In a twin-tube car damper, oil displaced by the rod leaves the cylinder at the bottom and returns on the way back. This body carries the valves for both flows. Heights are from the flat floor that it stands on.

- Cylinder tube: 32 mm bore, 35 mm outside, lower end at 12 mm. The body must centre it and seal it.
- An M6 bolt clamps discs on both faces: below, flexible discs of 21 mm, which with shim, washer and bolt head stand 7 mm deep; above, a lifting disc of 30 mm with windows at 7.5 mm radius.
- Flow: 0.38 L/s each way at 1 m/s.
- Oil must reach the space outside the tube freely.
- A slow flow must pass with the discs shut.
- Pressure: 64 bar from above, 5.1 kN on the floor.
- 50,000 a year.

Many small axial passages suit pressed and sintered steel, which needs no drilling. Only the upper seat, where the intake disc must seal, is ground flat.

Six 3 mm passages at 7.5 mm radius lead down to the flexible discs. Four at 12.5 mm radius lead up under the lifting disc. Ring grooves 1 mm deep join each set, so the oil presses evenly on its disc. One notch of 1.5 x 0.5 mm in the lower face passes the slow flow.

The body stands on four feet 9 mm high, which leaves 2 mm under the bolt head. The 10 mm gaps between them let oil out to the reserve. The feet have about 160 mm² of area, so 5.1 kN gives 32 MPa.

A 3 mm flange carries the tube's end. Above it, a spigot of 32.04 mm is a press fit in the bore, with a tapered lead-in so that it doesn't scrape.

CAD program (CadQuery, mm):

```python
"""Base valve. The inner passages are shut from below by the base discs, the outer ones from above by the intake disc.

z = 0 is the lower seat, 9 mm above the floor that the feet stand on.
"""

import cadquery as cq

BORE, INNER_WALL, TIGHT, LEAD, LEAD_L = 32, 1.5, 0.04, 0.4, 1.5  # LEAD: the lead-in of each press fit
BLEED_W = 1.5
BLEED_DEEP = 0.5
FOOT_H, FOOT_IN, FOOT_GAP, VALVE_FLANGE, VALVE_H, BOLT_D = 9, 12.5, 10, 3, 9, 6
INNER_PORT_R, INNER_PORTS, OUTER_PORT_R, OUTER_PORTS, VALVE_PORT_D, GALLERY_W, GALLERY_DEEP = 7.5, 6, 12.5, 4, 3, 3.6, 1


def turned(*corners):
    """A half section through corners (r, z), revolved about z."""
    return cq.Workplane("XZ").polyline(corners).close().revolve(360, (0, 0, 0), (0, 1, 0))


def channel(start, end, width, deep):
    """A radial channel along x, sunk below z = 0, with drafted flanks."""
    return (
        cq.Workplane("XY", origin=((start + end) / 2, 0, -deep))
        .slot2D(end - start + width, width)
        .extrude(deep + 1, taper=-10)
    )


def gallery(r):
    """A ring groove, sunk below z = 0, with drafted flanks."""
    a, b = r - GALLERY_W / 2, r + GALLERY_W / 2
    return turned((a + 0.2, -GALLERY_DEEP), (b - 0.2, -GALLERY_DEEP), (b + 0.2, GALLERY_DEEP), (a - 0.2, GALLERY_DEEP))


stock = 0

bore, foot, flange, spigot = BOLT_D / 2 + 0.1, BORE / 2 - 0.1, BORE / 2 + INNER_WALL, (BORE + TIGHT) / 2
foot_gaps = (
    cq.Workplane("XY")
    .polarArray(OUTER_PORT_R, 0, 360, OUTER_PORTS)
    .rect(FOOT_GAP, FOOT_GAP)
    .extrude(-FOOT_H)
)
valve = (
    turned((bore, 0), (FOOT_IN, 0), (FOOT_IN, -FOOT_H), (foot, -FOOT_H), (foot, 0), (flange, 0), (flange, VALVE_FLANGE),
           (spigot, VALVE_FLANGE), (spigot, VALVE_H - LEAD_L), (spigot - LEAD, VALVE_H + stock), (bore, VALVE_H + stock))
    .cut(gallery(INNER_PORT_R).translate((0, 0, VALVE_H)))
    .cut(gallery(OUTER_PORT_R).translate((0, 0, VALVE_H)))
    .cut(gallery(INNER_PORT_R).rotate((0, 0, 0), (1, 0, 0), 180))
    .cut(foot_gaps)
    .copyWorkplane(cq.Workplane("XY", origin=(0, 0, VALVE_H)))
    .polarArray(OUTER_PORT_R, 0, 360, OUTER_PORTS)
    .hole(VALVE_PORT_D)
    .polarArray(INNER_PORT_R, 0, 360, INNER_PORTS)
    .hole(VALVE_PORT_D)
    .cut(channel(INNER_PORT_R, OUTER_PORT_R, BLEED_W, BLEED_DEEP).rotate((0, 0, 0), (1, 0, 0), 180))
)

result = valve
```
